Users set each axis of a small optical stage by hand before a motor trims it. They need a grip on the end of the drive screw.

- The screw ends in a plain round seat, 5.97 mm across and 4.6 mm long. A 3 mm hex socket in its end face must stay within reach of a key.
- Turning takes up to 70 N mm. Users will force it to 200 N mm, and it must not slip on the seat.
- One turn moves the axis by 0.3175 mm, and the user should be able to count turns.
- On the upright axis, the back of a wide payload passes 8 mm from the screw's axis.
- The actuator's housing comes within 11.9 mm of the inner end of the seat.
- It is handled daily in room air and wiped with isopropanol. 1,200 are needed each year, from a machine shop.

The payload limits the knob to 16 mm across, and a larger knob turns more easily, so it is 15.8 mm. At 70 N mm the fingers then supply 70 / 7.9 = 9 N at the rim. Seventy-two straight grooves, 0.25 mm deep, give them hold.

Straight grooves also make it cheap: slices are sawn from knurled 6061-T6 rod, then drilled and tapped. Each slice is 4.6 mm long, the length of the seat. The 6 mm bore runs right through, so the screw's hex socket stays open.

One radial M2.5 set screw fixes it. At 200 N mm the seat sees 200 / 2.985 = 67 N. The screw's point and the bore opposite share this, so at a friction of 0.15 the set screw must press with 67 / 0.3 = 220 N. The wall is 4.9 mm thick, and a 4 mm set screw disappears in it and does not catch the fingers.

A shallow dimple, 1.6 mm across, on the outer face marks each turn.

CAD program (CadQuery, mm):

```python
"""Knob."""

from math import cos, radians, sin
import cadquery as cq

EDGE = 0.3
KNOB_D, KNOB_H, KNOB_BORE, KNURLS, KNURL_DEPTH = 15.8, 4.6, 6, 72, 0.25
DIMPLE_D = 1.6
DIMPLE_AT = (0, 6)
SET_SCREW_ANGLE = 125

SET_WAY = (cos(radians(SET_SCREW_ANGLE)), sin(radians(SET_SCREW_ANGLE)), 0)
KNURL = [
    (
        (KNOB_D / 2 - i % 2 * KNURL_DEPTH) * cos(radians(i * 180 / KNURLS)),
        (KNOB_D / 2 - i % 2 * KNURL_DEPTH) * sin(radians(i * 180 / KNURLS)),
    )
    for i in range(2 * KNURLS)
]

knurled = cq.Workplane("XY").polyline(KNURL).close().extrude(KNOB_H)
bore = cq.Workplane("XY").circle(KNOB_BORE / 2).extrude(KNOB_H)
dimple = cq.Workplane("XY", origin=(*DIMPLE_AT, KNOB_H)).circle(DIMPLE_D / 2).extrude(-EDGE)
set_screw = (
    cq.Workplane(cq.Plane(origin=(0, 0, KNOB_H / 2), xDir=(0, 0, 1), normal=SET_WAY))
    .circle(2.5 / 2)
    .extrude(KNOB_D / 2)
)

result = (
    cq.Workplane("XY")
    .circle(KNOB_D / 2 + EDGE)
    .extrude(KNOB_H)
    .edges("%CIRCLE")
    .chamfer(2 * EDGE)
    .intersect(knurled)
    .cut(bore)
    .cut(dimple)
    .cut(set_screw)
)
```
